The left door of a toy sports car swings out as the forearm of a robot, and takes the front wheel with it. Millimetres: x from the car's centre, y rearward from mid-wheelbase, z from the floor.

- The outside continues the given body surface, from the front wheel's arch to y 37.
- Wheel: 35 across, x 39 to 49, free on the 3.5 shank of a pin at (y -66, z 18), whose knurled 2.5 tip the door holds; its hub starts at x 42.2.
- Elbow bracket: face at x 39, screws at (-39, 35.4) and (-39.5, 19.9), peg at (-39, 27.6).
- Fist: hollow and open toward the door, with room for the end of the wheel pin's boss; face at x 37, screw at (-71.6, 16.2), peg at (-60, 12).
- Mirror: 1.94 peg at (-35, 43.4), seat at x 43.8.
- Sill strip: seat at x 47, 1.94 pegs at (-35.6, 13.6) and (-7.6, 13.6).
- Nose: ends round the front wheel in an arch of radius 22.8 about (y -66.3, z 18); a tab on the door reaches over its edge from outside.
- The arm's play lets the rear end sag by 1 to 2 mm, yet the door must close neatly against the tail's sill, which starts near y 0.
- It bears no road load, only knocks and drops. 200,000 a year.

A visible panel that takes screws, pegs and glue suits injection-moulded ABS, in a 1.5 mm skin that follows the body surface.

The wheel needs a house, which can also carry the fist. Its inside radius of 18.3 mm leaves 0.8 mm round the tyre, and its 1.4 mm floor ends on the fist's face at x 37. A boss rises from this floor to x 42, and the wheel's pin is pressed into its 2.47 mm bore.

Three bosses reach in from the skin to x 39 for the elbow bracket. Ribs stiffen the skin near them, where the whole arm hangs. Mirror and sill get flat seats with 2 mm holes, since the skin itself is curved.

The sag ends when the door's lower edge, drawn 0.4 mm above the tail's sill, lands on it. So that the two edges meet, I add a tongue inside the skin at y 4.8 to 7.6, with a sloping lower edge. As the door shuts, it slides down behind the tail's sill and draws the rear end inward by up to 2 mm.

What stands on the 1.5 mm skin shows outside as a sink mark if it is thicker than about 0.9 mm, so ribs and braces are 0.9 mm thick where they meet it. A tongue as thin as that, 3.2 mm broad and hanging 3.6 mm below the door's edge, would snap at a sideways push of about 5 N on its tip (40 MPa x 3.2 x 0.9² / 6 / 3.6). I make it 2.8 mm thick, and a 1 mm slot, open to the inside, parts it at the skin into two legs of 0.9 mm. They join below the door's edge, where there is no skin to mark.

The lip round the wheel's arch stands 1.6 mm proud of the skin, and would be 3.1 mm thick if it were solid. A groove 1 mm wide and 1.5 mm deep along the wheel house cores it from inside, and leaves walls of 1.1 to 1.6 mm.

The bosses need their thickness for the screws. The outside gets a fine texture to hide what they leave. The body panels next to the door need the same texture, or the door will look dull beside them; I ask this of their designers.

The part in FreeCAD (millimetres):

```python
"""Left door."""

import math

import FreeCAD as App
import Part
from FreeCAD import Vector

WALL = 1.5  # body panels
DRAFT = 1
SEAM = 0.4  # between panels that part
PILOT = 1.7
SCREW_HOLE = 2.4
BOSS = 4.6
PIN_TIGHT = 2.47
LEAD_IN, LEAD_IN_DEEP = 0.2, 0.5  # at the mouth of a bore
FRONT_AXLE = -66 + 18j
WHEEL_X = 39
ARCH_R, WHEEL_BOSS_X = 22.4, 42
DOOR_TONGUE, TONGUE_SLOT = (4.8, 7.6), (5.7, 6.7)


def cis(degrees):
    return complex(math.cos(math.radians(degrees)), math.sin(math.radians(degrees)))


BELT_X = 41.5
MIRROR = (43.8, -35, 43.4)
BRACKET_X, BRACKET_SCREWS, BRACKET_PEG = 37.5, [-39 + 35.4j, -39.5 + 19.9j], -39 + 27.6j
FIST_X, FIST_SCREW, FIST_PEG = (30.4, 37), -71.6 + 16.2j, -60 + 12j
SILL_X, SILL_Y, SILL_Z, SILL_PEGS = 47, -21.6, 13.6, (-14, 14)
RIBS = [
    [(0, -112.5, -4), (9, -112.5, -4), (18, -110, -5), (26, -107, -6), (32, -103.5, -7), (36, -101, -8), (39, -98.5, -8.5), (41, -96.5, -9), (43, -94, -10)],
    [(0, -111.5, 9), (9, -111.5, 9), (18, -109, 9), (26, -106, 9), (32, -102.5, 8), (37, -98.5, 6), (40, -96, 2), (42, -94, -3), (44, -92, -10)],
    [(0, -110.5, 20), (9, -110, 20), (18, -107.5, 19), (26, -104.5, 19), (33, -100.5, 19), (38, -96.5, 17), (41.5, -93, 11), (43.5, -91, 2), (45, -90, -10)],
    [(0, -109, 31), (9, -107.5, 29.5), (18, -105, 27), (26, -102, 27), (34, -98, 28), (40, -93, 27), (43.5, -89, 19), (45, -87, 7), (46, -86, -10)],
    [(0, -101, 33), (9, -100.5, 32.5), (18, -98, 30.5), (26, -95, 34), (34, -92, 36.5), (41, -88, 35), (44.5, -84, 25), (45.5, -82, 11), (46.5, -81, -10)],
    [(0, -88, 38), (9, -88, 37.5), (19, -87, 35), (27, -85, 38), (35, -83, 41.5), (41.5, -80, 39.5), (45.5, -78, 30), (46, -76, 14), (47, -75, -10)],
    [(0, -76, 41.5), (10, -76, 41), (20, -75, 39), (28, -74, 41), (36, -72, 44.5), (43, -70, 42.5), (46, -68, 33), (46.5, -67, 16), (47.5, -67, -10)],
    *[[(x, y, z) for x, z in rib] for y, rib in (
        (-60, [(0, 45), (10, 44.5), (20, 43.5), (29, 42.5), (37, 44.5), (44, 43), (46, 33), (46.5, 16), (47.5, -10)]),
        (-44, [(0, 50), (10, 49.5), (20, 48.5), (30, 46.5), (37, 44), (44, 42.5), (46, 33), (46.5, 16), (47.5, -10)]),
        (-24, [(0, 55.5), (10, 55), (21, 54.5), (31, 52.5), (37, 46), (44, 42.5), (46, 33), (46.5, 16), (47.5, -10)]),
        (-4, [(0, 58.5), (10, 58.5), (22, 57.5), (32, 56), (37.5, 47), (44, 42.5), (46, 33), (46.5, 16), (47.5, -10)]),
        (16, [(0, 59.5), (10, 59.5), (22, 58.5), (33, 56), (38, 48), (44, 42.5), (46, 33), (46.5, 16), (47.5, -10)]),
        (36, [(0, 58.5), (10, 58.5), (22, 57), (32, 54.5), (39, 49), (45, 42), (48, 33), (48.5, 16), (49.5, -10)]),
        (54, [(0, 55.5), (10, 55), (22, 53.5), (32, 51), (39.5, 47), (46, 41), (49, 33), (49.5, 16), (50.5, -10)]),
    )],
    [(0, 72, 50), (10, 72, 49.5), (21, 72, 48.5), (31, 71, 46.5), (39, 70, 44), (45.5, 69, 40), (49, 68, 32), (49.5, 67, 16), (50.5, 67, -10)],
    [(0, 87, 44), (10, 87, 43.5), (20, 86, 43), (29, 85, 41.5), (37, 84, 39), (43, 82, 35), (47, 80, 27), (48.5, 78, 13), (49.5, 77, -10)],
    [(0, 97, 38), (10, 97, 38), (19, 96, 37), (28, 95, 36), (34, 93, 34), (40, 90, 29), (44, 87, 21), (46.5, 85, 8), (48, 84, -10)],
    [(0, 99, 25), (10, 99, 25), (19, 99, 25), (27, 98.5, 24), (34, 96.5, 23), (39, 94, 19), (42.5, 91.5, 12), (44.5, 90, 2), (46, 89, -10)],
    [(0, 100, 10), (10, 100, 10), (19, 100, 10), (27, 99.5, 9), (33, 98, 8), (37, 96, 6), (40, 95, 2), (42, 94, -3), (44, 93, -10)],
    [(0, 101, -8), (10, 101, -8), (19, 100.5, -8), (26, 100, -8), (31, 99, -9), (35, 98, -9), (38, 97.5, -9), (40, 97, -10), (42, 96, -10)],
]
DOOR_PLAN = [(38.2, -58), (60, -58), (60, 37), (46, 37, 2), (43.5, 31, 12), (BELT_X, 20), (BELT_X, -33, 10), (38.2, -44, 10)]
DOOR_SWEEP = [(0, 0), (0, 14), (4, 17.5, 4), (24, 19.5, 24), (37, 28, 10), (38, 60)]
DOOR_LINE = [(19.3, 42), (18.7, 36, 20), (16.2, 30, 20), (12, 24.4, 20), (8.6, 21.2)]


def spot(axis, u, v, w):
    """The point (u, v) of a section across an axis, at w along it."""
    return Vector(*{"x": (w, u, v), "y": (u, w, v), "z": (u, v, w)}[axis])


def angle(z):
    return math.degrees(math.atan2(z.imag, z.real))


def pair(z):
    return (z.real, z.imag) if isinstance(z, complex) else tuple(z[:2])


def rectangle(u0, u1, v0, v1):
    return [(u0, v0), (u1, v0), (u1, v1), (u0, v1)]


def around(*circles):
    """The outline stretched round circles (centre, radius), given anticlockwise."""
    normals = [angle(b - a) - math.degrees(math.acos((r - s) / abs(b - a))) for (a, r), (b, s) in zip(circles, circles[1:] + circles[:1])]
    outline = []
    for (centre, r), start, end in zip(circles, normals[-1:] + normals, normals):
        sweep = (end - start) % 360
        count = math.ceil(sweep / 120) if r else 1
        outline += [(*pair(centre + r / math.cos(math.radians(sweep / count / 2)) * cis(start + sweep * (k + 0.5) / count)), r) for k in range(count)]
    return outline


def stroke(line, wide=0.6):
    """The outline of a groove along a line that runs mainly along its second coordinate."""
    return line + [(u + wide, *rest) for u, *rest in line[::-1]]


def contour(outline, axis, level, inset=0):
    """An outline as a wire across an axis, drawn in by inset."""
    points = [complex(*p[:2]) for p in outline]
    hand = math.copysign(1, sum((a.conjugate() * b).imag for a, b in zip(points, points[1:] + points[:1])))
    corners = []
    for k, p in enumerate(points):
        a, b = (d / abs(d) for d in (p - points[k - 1], points[(k + 1) % len(points)] - p))
        bend = math.radians(angle(b / a))
        p += inset * hand * 1j * (a + b) / abs(a + b) / math.cos(bend / 2)
        r = max(outline[k][2] - inset * hand * math.copysign(1, bend), 0.15) if len(outline[k]) > 2 and outline[k][2] and abs(bend) > 1e-6 else 0
        run = r * math.tan(abs(bend) / 2)
        crown = p + (b - a) / abs(b - a) * r * (1 / math.cos(bend / 2) - 1) if r else p
        start, crown, end = (spot(axis, *pair(q), level) for q in (p - a * run, crown, p + b * run))
        if corners and (start - corners[-1][2]).Length < 1e-6:  # the same arc goes on
            corners[-1] = (corners[-1][0], start, end)
        else:
            corners.append((start, crown, end))
    edges = []
    for (start, crown, end), (following, _, _) in zip(corners, corners[1:] + corners[:1]):
        if (end - start).Length > 1e-6:
            edges.append(Part.Arc(start, crown, end).toShape())
        if (following - end).Length > 1e-6:
            edges.append(Part.LineSegment(end, following).toShape())
    return Part.Wire(edges)


def Slab(outline, start, end, axis="z", draft=0, inset=0):
    """An outline extruded along an axis from start to end, narrowing by the draft on the way."""
    first = contour(outline, axis, start, inset)
    if draft:
        last = contour(outline, axis, end, inset + abs(end - start) * math.tan(math.radians(draft)))
        return Part.makeLoft([first, last], True, True)
    return Part.Face(first).extrude(spot(axis, 0, 0, end - start))


def Round(places, d, start, end, axis="z", draft=0):
    """Round bosses or holes along an axis from start to end, narrowing by the draft on the way."""
    long, solids = abs(end - start), []
    along = spot(axis, 0, 0, end - start)
    for at in places if isinstance(places, list) else [places]:
        foot = spot(axis, *pair(at), start)
        if draft:
            solids.append(Part.makeCone(d / 2, d / 2 - long * math.tan(math.radians(draft)), long, foot, along))
        else:
            solids.append(Part.makeCylinder(d / 2, long, foot, along))
    return solids[0] if len(solids) == 1 else Part.makeCompound(solids)


def Pilot(places, start, end, axis="z"):
    """Cored holes for tapping screws."""
    return Round(places, PILOT + 0.1, start, end, axis, 0.7)


def Bore(places, d, mouth, end, axis="z"):
    """Holes along an axis from their mouth, which has a lead-in, to their end."""
    lead_in = Round(places, d + 2 * LEAD_IN, mouth, mouth + math.copysign(1.2 * LEAD_IN_DEEP, end - mouth), axis, math.degrees(math.atan(LEAD_IN / LEAD_IN_DEEP)))
    return Round(places, d, mouth, end, axis).fuse(lead_in)


def faired(points, t):
    """The point at t on the cubic B-spline of a row of points; it starts and ends on them."""
    row = [points[0] * 2 - points[1], *points, points[-1] * 2 - points[-2]]
    k = min(max(int(t), 0), len(points) - 2)
    s = t - k
    weights = ((1 - s) ** 3, 3 * s ** 3 - 6 * s * s + 4, -3 * s ** 3 + 3 * s * s + 3 * s + 1, s ** 3)
    return sum((p * (w / 6) for p, w in zip(row[k:k + 4], weights)), Vector())


def faired_rib(v):
    half = [faired([Vector(*rib[j]) for rib in RIBS], v) for j in range(len(RIBS[0]))]
    return [Vector(-p.x, p.y, p.z) for p in half[:0:-1]] + half


def skin_rib(v):
    """Points and outward normals along the skin's rib at station v."""
    before, rib, after = faired_rib(v - 0.01), faired_rib(v), faired_rib(v + 0.01)
    out = []
    for k in range(2 * len(rib) - 1):
        across = faired(rib, k / 2 + 0.01) - faired(rib, k / 2 - 0.01)
        along = faired(after, k / 2) - faired(before, k / 2)
        normal = across.cross(along)
        normal.normalize()
        out.append((faired(rib, k / 2), normal))
    return out


def hull(depth):
    """The solid car, its skin sunk by depth."""
    last, wires = 2 * len(RIBS) - 2, []
    for k in range(last + 1):
        rib = skin_rib(k / 2)
        if k in (0, last):  # the closing ribs lie under the floor
            foot = rib[0][0]
            points = [Vector(p.x * (1 - depth / abs(foot.x)), p.y + (-depth if k else depth), -10 + 0.3 * abs(p.y - foot.y)) for p, _ in rib]
        else:
            points = [p - n * depth for p, n in rib]
            for i in (0, -1):
                points[i] = Vector(points[i].x, points[i].y, -10)
        curve = Part.BSplineCurve()
        curve.interpolate(Points=points, Parameters=[float(i) for i in range(len(points))])
        wires.append(Part.Wire([curve.toShape(), Part.LineSegment(points[-1], points[0]).toShape()]))
    return Part.makeLoft(wires, True, False, False, 8)


def arch(axle, r, bottom=0):
    """A wheel arch, seen from the side."""
    return around((axle, r), (complex(axle.real - r - 0.3, bottom), 0), (complex(axle.real + r + 0.3, bottom), 0))


def door_side():
    return [(FRONT_AXLE.real, 11), (0, 11), *DOOR_SWEEP[1:], (FRONT_AXLE.real, 60)]


def wheel_house(r, bottom, start, end, fillet):
    """A wheel arch that widens outwards from start, rounded at its inner end."""
    house = Slab(arch(FRONT_AXLE, r, bottom), start, end, "x", draft=-1.5)
    return house.makeFillet(fillet, [e for e in house.Edges if e.CenterOfMass.x < start + 0.01 and e.CenterOfMass.z > 0])


def make_door():
    """Left door with its wheel house: the robot's forearm. Its outside has a fine texture."""
    skin, core, groove_floor = hull(0), hull(WALL / 3), hull(0.45)

    door = skin.fuse(Slab([(-40, 40.4), (-28, 40.4), (-32, 45.6, 1), (-38, 45.6, 1)], 38, MIRROR[0], "x", DRAFT))  # the mirror's seat
    door = door.common(Slab(DOOR_PLAN, 0, 60, inset=SEAM / 2))
    door = door.common(Slab(door_side(), 30, 60, "x", inset=SEAM))
    door = door.fuse(Slab(arch(FRONT_AXLE, ARCH_R), 40, 60, "x", DRAFT).common(hull(-1.6)))  # the arch's lip
    door = door.fuse(Slab(around((9 + 33.5j, 1.3), (3 + 33.8j, 0.9)), 44, 46.9, "x", draft=12))  # handle
    door = door.fuse(Slab(rectangle(-43, -0.5, 11.6, 15.6), 45, SILL_X, "x"))  # seat of the sill
    door = door.cut(hull(WALL))
    lip_core = Slab(arch(FRONT_AXLE, 21.1, 10), 39, 50, "x", DRAFT).cut(Slab(arch(FRONT_AXLE, 19.9, -2), 38, 51, "x", -DRAFT))
    door = door.cut(lip_core.common(skin))  # cores the lip along the wheel house
    for groove in (
            [(-41.2, 17), (-40.5, 17), (-41, 30, 40), (-41.6, 39.5), (-42.3, 39.5), (-41.7, 30, 40)],
            [(6, 19.5), (24, 21.3, 22), (35, 28.5, 8), (35, 35), (32.5, 37), (31.5, 27.5, 9), (21, 22.8, 30)],
            stroke(DOOR_LINE, 0.7)):
        door = door.cut(Slab(groove, 43, 50, "x").cut(groove_floor))
    door = door.fuse(wheel_house(19.7, -2, FIST_X[1], 45.5, 2.6))  # wheel house
    door = door.cut(wheel_house(18.3, -4, WHEEL_X - 0.6, 52, 1.2))
    door = door.cut(Slab([(-100, -5), (-40, -5), (-40, 8.5), (-100, 8.5)], 52, 30, "x", draft=-0.6))
    door = door.fuse(Slab([(44, -87.2), (47.4, -87.2), (46.2, -91.4), (45, -91.5), (45, -88.7), (44, -88.1)], 16, 21))  # the tab that lies on the nose
    for z, end in ((20.9, 22), (27.2, 30), (33.6, 28)):  # stiffening ribs, 0.9 thick at the skin against sink marks, like the braces
        rib = Slab([(41.8, -35), (48, -35), (48, end), (45.5, end), (41.8, end - 16)], z - 2, z + 2)
        door = door.fuse(rib.common(Slab(rectangle(-40, 40, z - 0.5, z + 0.5), 48, 40, "x", DRAFT)).common(core))
    for rib in (around((-14 + 13.4j, 0.5), (3 + 19.6j, 0.5)), rectangle(-3, -2, 12.2, 33.6)):  # braces behind the sill's end
        door = door.fuse(Slab(rib, 48, 41.8, "x", DRAFT).common(core))
    tongue = [(41.4, 21), (41.4, 14.4), (42.5, 14.4), (44.6, 17.6), (44.6, 18), (45.5, 18), (45.5, 21)]  # it slides down inside the tail's sill and draws the door home
    slot = Slab(rectangle(*TONGUE_SLOT, 17.8, 26), 46, 40, "x", -0.6)  # parts the tongue into two thin legs at the skin
    door = door.fuse(Slab(tongue, 0, 20, "y").common(Slab(rectangle(*DOOR_TONGUE, 10, 25), 45.5, 41, "x", 0.6).cut(slot)))
    door = door.fuse(Round(FRONT_AXLE, 6, FIST_X[1], WHEEL_BOSS_X, "x", DRAFT))
    door = door.fuse(Round(FRONT_AXLE, 4.8, FIST_X[1], 35.6, "x"))
    door = door.fuse(Round([*BRACKET_SCREWS, BRACKET_PEG], BOSS, 46, BRACKET_X + WALL, "x", DRAFT).common(core))
    door = door.cut(Pilot([*BRACKET_SCREWS, BRACKET_PEG], BRACKET_X + WALL, 44.5, "x"))
    door = door.cut(Bore(FRONT_AXLE, PIN_TIGHT, WHEEL_BOSS_X, 30, "x"))
    door = door.cut(Round([FIST_SCREW, FIST_PEG], SCREW_HOLE, 30, 40, "x"))
    door = door.cut(Round([MIRROR[1:], *((SILL_Y + y, SILL_Z) for y in SILL_PEGS)], 2, 39, 50, "x"))
    return door.removeSplitter()


result = make_door()
Part.show(result)
```
